The front bearing of a servo motor, 30 x 62 x 16 mm, sits in an aluminium shield that loosens its hold as it warms to 125 °C. A part is needed that keeps the outer ring from turning or shifting under 884 N at 4,000 rpm. Taking the ring's rear face as datum, the shield's hub ends 0.2 mm short of it and has six M3 threads on a 70 mm circle; the potted winding begins 4.1 mm behind, and the free room has a radius of 41.5 mm. The inner ring, 40 mm across, and a 36 mm shaft collar turn in the middle. Yearly number: 6,000.

A flat steel ring does this: it bears on the outer ring first, because that stands 0.2 mm proud, and six screws pull it down. The clamping force holds the bearing however loose its seat becomes.

With 4.1 mm to the winding, screw heads can't stand on top. I make the plate 3 mm thick in S355 and countersink the holes to 6.9 mm, so the heads lie flush and about 1 mm of air is left. The outside is 80 mm, which keeps 1.5 mm of metal beyond each countersink. The 55 mm opening covers 3.5 mm of the outer ring's width and stays well clear of the turning parts.

The ring is pierced and blanked in one stroke, which keeps it flat, then drilled in a jig and zinc plated.

The part in build123d (millimetres):

```python
"""Bearing retainer. Lies on the front bearing's outer ring at z = 0"""

from math import acos, cos, radians, sin, tan
from build123d import *

FRONT_OPENING = 55
CLEAR = {3: 3.4, 4: 4.5, 5: 5.5}
RETAINER_D = 80
RETAINER_T = 3
RETAINER_CIRCLE = 70
COUNTERSINK = 6.9
RETAINER_SCREWS = [(RETAINER_CIRCLE / 2 * cos(radians(a)), RETAINER_CIRCLE / 2 * sin(radians(a))) for a in range(0, 360, 60)]


def corners(points):
    """For each corner (x, y, radius) of a closed outline: where its arc starts, passes and ends."""
    out = []
    for before, here, after in zip([points[-1], *points], points, [*points[1:], points[0]]):
        p, radius = Vector(*here[:2]), here[2] if len(here) > 2 else 0
        u, v = (Vector(*before[:2]) - p).normalized(), (Vector(*after[:2]) - p).normalized()
        half = acos(max(-1, min(1, u.dot(v)))) / 2
        out.append((p + u * (radius / tan(half)), p + (u + v).normalized() * (radius / sin(half) - radius), p + v * (radius / tan(half))) if radius else (p,))
    return out


def outline(points):
    """A face from corners (x, y) or (x, y, radius)."""
    arcs, edges = corners(points), []
    for arc, following in zip(arcs, [*arcs[1:], arcs[0]]):
        if len(arc) == 3:
            edges.append(Edge.make_three_point_arc(*arc))
        edges.append(Edge.make_line(arc[-1], following[0]))
    face = Face(Wire(edges))
    return face if face.normal_at().Z > 0 else -face


def turned(points, mode=Mode.ADD):
    """Revolves corners (r, z) or (r, z, radius) about z."""
    return revolve(Plane.XZ * outline(points), Axis.Z, mode=mode)


def ring(outer, inner, z0, z1, mode=Mode.ADD):
    return turned([(inner / 2, z0), (outer / 2, z0), (outer / 2, z1), (inner / 2, z1)], mode)


with BuildPart() as plate:
    ring(RETAINER_D, FRONT_OPENING, 0, RETAINER_T)
    with Locations(*[(x, y, RETAINER_T) for x, y in RETAINER_SCREWS]):
        CounterSinkHole(CLEAR[3] / 2, COUNTERSINK / 2, counter_sink_angle=90)

result = plate.part
```
